Wanted: the body of a turning turret that holds a camera drum between two arms on a wet tunnel robot, 100 a year.

- Datum: the turret's axis at the deck's top, z up, x along the tilt axis, which lies at z = 99.
- Below: a spindle flange, 50 mm across with a 24 mm pilot, has its face at z = 14 and four M3 screws on a 40 mm circle. Round it stands a fixed housing, 62 mm across, whose seal needs shelter from spray.
- Drum: 58 mm long, sweeping a radius of 36.3 mm.
- Two flanged bearings, 10 × 15 × 4, lie from x = ±30 to ±34.
- The left arm holds a tilt servo on a bracket, whose face is at x = 51.5 and whose two screws are 6.9 mm below the tilt axis, 15.5 mm either side.
- A lamp, 30 × 17 mm, sits on each arm at x = ±52, facing forward and 35° up. Two 1.6 mm tapping screws hold it at opposite corners, 12.6 mm along and 6.7 mm across from its middle. Its 2.5 mm lead enters the arm below it through a grommet.
- An aluminium heat spreader, 49 mm wide and 1.21 mm thick, hangs in each arm with its outer face at x = ±61.1. Its tab, 21 mm wide, lies under the lamp, and one screw holds its lower end at z = 11.
- Stay within 82 mm of the turret's axis.
- Knock: 135 N sideways at the top.

The arms must be hollow for a servo, leads and lamp heat, yet stiff enough to keep two bearings in line. One PA12 powder print with 2 mm walls does this without a mould. Its ends are open at x = ±63, so everything goes in from the sides before covers close them.

Sintered holes come out small and rough. Both bearing seats are therefore reamed right through in one jig, to 14.97 mm, so they share an axis.

Collars at x = ±29.5 leave 0.5 mm beside the drum, and the U's floor lies 38 mm below the tilt axis, 1.7 mm more than the drum sweeps. The servo's bracket stands on two printed posts.

The round foot, 156 mm across, ends 2 mm above the deck. A recess of 35 mm radius covers the spindle's housing, and four 3 mm holes drain the foot.

The knock puts 135 N × 118 mm = 16 N m on the spindle's flange. The most loaded of four screws sees about 220 N, so they hold in brass inserts.

The part in CadQuery (millimetres):

```python
"""Yoke."""

import math
import cadquery as cq

PLAY = 0.3  # between printed pieces
INSERT = (4, 6)  # brass, M3
INSERT_HOLE = (4.1, 7.5)  # diameter for bonding into resin, not used here, and depth: in this nylon part the inserts are melted in
INSERT_BOSS = (8.5, 9.5)
TAP_PILOT = 1.7  # for 2.2 mm screws in nylon
LAMP_SCREWS = [(-12.6, -6.7), (12.6, 6.7)]
LAMP_PILOT = (1.25, 6.5)  # in the nylon arms
FIN = (49, 7, 1.21)  # in each arm, the spreader for its lamp: width, height of its lower end, thickness
FIN_TAB = (21, 17.5)  # lies in the seat, under the lamp: width, length
FIN_SCREW_Z = 11
FIN_BEND_R = 1.5
GROMMET_HOLE = 6.5  # passes the lead's small plug, and squeezes the grommet shut
FOOT_R = 78
FOOT_Z = 2
FOOT_TOP = 4.5
CREASE_Z = 42
CREASE_R = 8  # between the foot's slopes and the arms
FOOT_EDGE_R = 4
ARM_R = 33
TILT_Z = 99
SEAM_X = 63
SHOULDER = (17, 22)  # elliptical rounding of the arms' outer edges: across, deep
GAP = [(0, 36, 40), (15, 37.3, 41.5), (30, 40.5, 45), (45, 43, 50.5), (60, 41.8, 57), (75, 39.2, 63), (90, 38, 63.5)]  # the U: angle below the tilt axis, radius at the waist and at the faces
CHANNEL = (12.5, 25, 7)  # down the foot's slope: half widths at floor and top, depth
YOKE_WALL = 2
DRAIN = (3, 55)  # four holes in the foot's floor: diameter, radius
COLLAR_R = 26.5
COLLAR_X = 29.5
COLLAR_DIMPLES = (4, 2, 33, (40, 95))  # on the right collar: diameter, depth, x, degrees up from the front
SEAT_X = 52
SEAT_TILT = 35
SEAT_R = 31.5
SEAT = (32, 18, 7.5)
ARM_WIRE_X = 50
ARM_WIRE_Z = 92
COVER_SCREWS = [(s * y, z) for s in (-1, 1) for y, z in ((28.5, 93), (28.5, 68), (28.5, 43), (35, 6.5))] + [(0, TILT_Z + 28.5)]
COVER_BOSS_R = 3.3
TONGUE = (1.2, 1.6)
FIN_X = SEAM_X - TONGUE[1] - PLAY  # each arm's spreader hangs just inside the cover's tongue
SKIRT = (35, 14)  # the recess in the turret's foot: radius, height
SPINDLE_FLANGE = (50, 3, 40)
SPINDLE_PILOT = (24, 4)
EAR_T = 2.5
TILT_BEARING = (10, 15, 4, 11.6)  # F6700, sealed
TILT_BEARING_FLANGE = (16.5, 0.8)
TILT_SEAT_D = TILT_BEARING[1] - 0.03
TILT_BEARING_X = 30
TILT_BOSS = (22, TILT_BEARING_X + TILT_BEARING[2] - TILT_BEARING_FLANGE[1])  # diameter, and the face for the bearing's flange
TILT_SERVO_X = 57
TILT_POST = (17, 114, 6.4)  # radius, angle from upright, diameter
BRACKET_T = 3
BRACKET_X = TILT_SERVO_X - EAR_T - BRACKET_T  # the servo goes in from outside, output first


def polar(r, angle):
    return r * math.cos(math.radians(angle)), r * math.sin(math.radians(angle))


SPINDLE_SCREWS = [polar(SPINDLE_FLANGE[2] / 2, 45 + 90 * k) for k in range(4)]
TILT_POSTS = [polar(TILT_POST[0], s * TILT_POST[1]) for s in (-1, 1)]


def fin_plane(side):
    """On the outer face of an arm's spreader, at the corner where its tab bends in: x points into the arm, y out of the lamp's seat."""
    seat = seat_plane(side)
    return cq.Plane(seat.origin + cq.Vector(side * (FIN_X - SEAT_X), 0, 0), xDir=(-side, 0, 0), normal=seat.xDir * -side)


def seat_plane(side):
    """The lamp's seat on top of an arm; x runs down toward the wire's hole."""
    c, s = polar(1, SEAT_TILT)
    return cq.Plane((side * SEAT_X, -c * SEAT_R, TILT_Z + s * SEAT_R), xDir=(0, -s, -c), normal=(0, -c, s))


def arm_plane(side, x=0):
    """Square to the tilt axis: z runs outward, x is up."""
    return cq.Plane((side * x, 0, TILT_Z), xDir=(0, 0, 1), normal=(side, 0, 0))


def gap_section(waist, face, inset, back_half=False):
    """One side of the gap between the arms, in x (radius) and y: a waist that flares toward the front and back faces."""
    waist, half, flare = waist + inset, ARM_R - inset, face - waist
    deep, reach = min(flare * 1.2, half - 2), ARM_R + 1 + inset  # past the faces, where the gap cuts the foot's channels
    mouth = waist + 1.1 * flare
    curve = [(waist, half - deep), (waist, half - 0.45 * deep), (waist + 0.45 * flare, half - 0.08 * deep), (mouth, half + 0.1)]
    if back_half:
        section = cq.Workplane("XY").moveTo(5, 0).lineTo(waist, 0)
    else:
        section = (
            cq.Workplane("XY")
            .moveTo(5, -reach)
            .lineTo(mouth, -reach)
            .lineTo(mouth, -half - 0.1)
            .bezier([(x, -y) for x, y in reversed(curve)])
        )
    return section.lineTo(*curve[0]).bezier(curve).lineTo(mouth, reach).lineTo(5, reach).close()


def yoke_body(inset):
    """The turret's outer form with its side covers, or the room inside it."""
    half, run, rise = ARM_R - inset, FOOT_R - ARM_R, CREASE_Z - FOOT_TOP
    on_slope = lambda y: (y, FOOT_TOP + ((FOOT_R - abs(y)) * rise - inset * math.hypot(run, rise)) / run)
    foot = (
        cq.Workplane("YZ")
        .polyline([on_slope(-FOOT_R - 2), (-FOOT_R - 2, -10), (FOOT_R + 2, -10), on_slope(FOOT_R + 2), on_slope(half - 8), on_slope(8 - half)])
        .close()
        .extrude(FOOT_R + 2, both=True)
    )
    for s in (-1, 1):  # the channel down each slope
        floor, top, deep = CHANNEL
        y, z = on_slope(half - 9)
        lean = (top - floor) / deep
        outline = [(-floor, z - deep), (floor, z - deep), (top + lean, z + 1), (-top - lean, z + 1)]
        wire = cq.Wire.makePolygon([cq.Vector(px, s * y, pz) for px, pz in outline], close=True)
        foot = foot.cut(cq.Workplane(obj=cq.Solid.extrudeLinear(wire, [], cq.Vector(0, 2 * s * run, -2 * rise))))
    if not inset:
        foot = foot.union(cq.Workplane("XY").circle(FOOT_R + 1).extrude(FOOT_TOP))

    across, deep = SHOULDER[0] - inset, SHOULDER[1] - inset
    plan = (  # its back half
        cq.Workplane("XY", origin=(0, 0, TILT_Z))
        .moveTo(-SEAM_X - across, 0)
        .lineTo(SEAM_X + across, 0)
        .lineTo(SEAM_X + across, ARM_R - SHOULDER[1])
        .ellipseArc(across, deep, 0, 90)
        .lineTo(-SEAM_X, half)
        .ellipseArc(across, deep, 90, 180)
        .close()
    )
    arms = plan.extrude(-TILT_Z).mirror("XZ", union=True)
    dome = plan.toPending().revolve(180, (0, 0, 0), (1, 0, 0))
    body = (
        arms.union(dome)
        .union(foot)
        .intersect(cq.Workplane("XY", origin=(0, 0, FOOT_Z + inset)).circle(FOOT_R - inset).extrude(2 * TILT_Z))
    )

    rows = GAP + [(180 - a, waist, face) for a, waist, face in GAP[-2::-1]]
    sections = [
        gap_section(waist, face, inset).val().moved(cq.Location((0, 0, TILT_Z), (0, 1, 0), a))
        for a, waist, face in rows
    ]
    opening = (
        gap_section(*GAP[0][1:], inset, back_half=True)
        .revolve(180, (0, 0, 0), (1, 0, 0))
        .translate((0, 0, TILT_Z))
    )
    body = (
        body.cut(cq.Workplane(obj=cq.Solid.makeLoft(sections)))
        .cut(opening)
        .cut(opening.mirror("YZ"))
        .cut(cq.Workplane("XY", origin=(0, 0, TILT_Z + 15)).box(14, 3 * ARM_R, 44))
    )
    if not inset:
        body = body.edges().filter(
            lambda e: -0.1 < e.Center().z - CREASE_Z < 2
            and -0.1 < ARM_R - abs(e.Center().y) < 4
            and abs(e.Center().x) > CHANNEL[1] + 5
        ).fillet(CREASE_R)
        body = body.edges().filter(
            lambda e: e.geomType() == "ELLIPSE" and e.Length() > run and e.Center().z < CREASE_Z
        ).fillet(FOOT_EDGE_R)
    return body


def seam_plane(side):
    """Where a side cover meets the yoke: z runs outward, y is up."""
    return cq.Plane((side * SEAM_X, 0, 0), xDir=(0, side, 0), normal=(side, 0, 0))


yoke = (
    yoke_body(0)
    .cut(yoke_body(YOKE_WALL))
    .intersect(cq.Workplane("XY").box(2 * SEAM_X, 3 * FOOT_R, 3 * TILT_Z))
)

for s in (-1, 1):  # collars with the tilt bearings' bosses
    yoke = (
        yoke.union(cq.Workplane(arm_plane(s, COLLAR_X)).circle(COLLAR_R).extrude(GAP[0][1] + YOKE_WALL - COLLAR_X - 0.5))
        .cut(cq.Workplane(arm_plane(s, COLLAR_X + YOKE_WALL)).circle(COLLAR_R - 2 * YOKE_WALL).extrude(10))
        .union(cq.Workplane(arm_plane(s, COLLAR_X)).circle(TILT_BOSS[0] / 2).extrude(TILT_BOSS[1] - COLLAR_X))
        .cut(cq.Workplane(arm_plane(s, COLLAR_X)).circle(TILT_SEAT_D / 2).extrude(10))
    )

for angle in COLLAR_DIMPLES[3]:
    y, z = polar(COLLAR_R, angle)
    dimple = cq.Plane((-COLLAR_DIMPLES[2], -y, TILT_Z + z), xDir=(1, 0, 0), normal=(0, -y, z))
    yoke = yoke.cut(cq.Workplane(dimple).circle(COLLAR_DIMPLES[0] / 2).extrude(-COLLAR_DIMPLES[1]))

for s in (-1, 1):
    cone = cq.Solid.makeCone(
        TILT_SEAT_D / 2, TILT_SEAT_D / 2 + 0.3, 0.3,
        pnt=cq.Vector(s * (TILT_BOSS[1] - 0.3), 0, TILT_Z), dir=cq.Vector(s, 0, 0),
    )
    yoke = yoke.cut(cq.Workplane(obj=cone))

# they carry the servo, and stop its horn
posts = cq.Workplane(arm_plane(1, BRACKET_X)).pushPoints(TILT_POSTS)
yoke = yoke.union(posts.circle(TILT_POST[2] / 2).extrude(-(BRACKET_X - COLLAR_X - 1)))
yoke = yoke.cut(posts.circle(TAP_PILOT / 2).extrude(-8))

for s in (-1, 1):
    yoke = (
        yoke.union(cq.Workplane(seat_plane(s)).rect(SEAT[0], SEAT[1]).extrude(-SEAT[2]))
        .cut(cq.Workplane(seat_plane(s)).rect(SEAT[0], SEAT[1]).extrude(SEAT[2]))
        .cut(cq.Workplane(seat_plane(s)).pushPoints(LAMP_SCREWS).circle(LAMP_PILOT[0] / 2).extrude(-LAMP_PILOT[1]))
    )

yoke = yoke.cut(
    cq.Workplane("XZ", origin=(0, -ARM_R, 0))
    .pushPoints([(s * ARM_WIRE_X, ARM_WIRE_Z) for s in (-1, 1)])
    .circle(GROMMET_HOLE / 2)
    .extrude(-(YOKE_WALL + 1))
)

for s in (-1, 1):
    screws = cq.Workplane(seam_plane(s)).pushPoints(COVER_SCREWS)
    yoke = yoke.union(screws.circle(COVER_BOSS_R).extrude(-8.6))
    yoke = yoke.cut(screws.circle(TAP_PILOT / 2).extrude(-7.6))

# the recess that shelters the pan seal
floor = cq.Workplane("XY", origin=(0, 0, FOOT_Z))
yoke = yoke.union(floor.circle(SKIRT[0] + YOKE_WALL).extrude(SKIRT[1] + 3 - FOOT_Z))
yoke = yoke.cut(floor.circle(SKIRT[0]).extrude(SKIRT[1] - FOOT_Z))
yoke = yoke.cut(floor.polarArray(DRAIN[1], 45, 360, 4).circle(DRAIN[0] / 2).extrude(YOKE_WALL + 1))

for s in (-1, 1):  # each lamp's spreader: the bed of its tab, the notch for its bend, and the post for its screw
    bed, bend, seam = FIN[2] + 0.1, FIN[2] + FIN_BEND_R, FIN_X - SEAM_X - 1
    yoke = yoke.cut(
        cq.Workplane(fin_plane(s))
        .polyline([(seam, -SEAT[2]), (bed, -SEAT[2]), (bed, -bend), (bend, -bed), (FIN_TAB[1] + PLAY, -bed), (FIN_TAB[1] + PLAY, SEAT[2]), (seam, SEAT[2])])
        .close()
        .extrude(FIN_TAB[0] / 2 + PLAY, both=True)
    )
    post = cq.Workplane(seam_plane(s)).workplane(offset=FIN_X - FIN[2] - SEAM_X)
    top, bottom = FIN_SCREW_Z + COVER_BOSS_R, FOOT_Z + 1
    yoke = yoke.union(post.moveTo(0, (top + bottom) / 2).rect(2 * COVER_BOSS_R, top - bottom).extrude(-8))
    yoke = yoke.cut(post.moveTo(0, FIN_SCREW_Z).circle(TAP_PILOT / 2).extrude(-7))

spindle = cq.Workplane("XY", origin=(0, 0, SKIRT[1]))
yoke = yoke.cut(spindle.circle(SPINDLE_PILOT[0] / 2 + 0.1).extrude(5))
yoke = yoke.union(spindle.pushPoints(SPINDLE_SCREWS).circle(INSERT_BOSS[0] / 2).extrude(INSERT_BOSS[1]))
yoke = yoke.cut(spindle.pushPoints(SPINDLE_SCREWS).circle(INSERT[0] / 2).extrude(INSERT_HOLE[1] + 0.5))

result = yoke
```
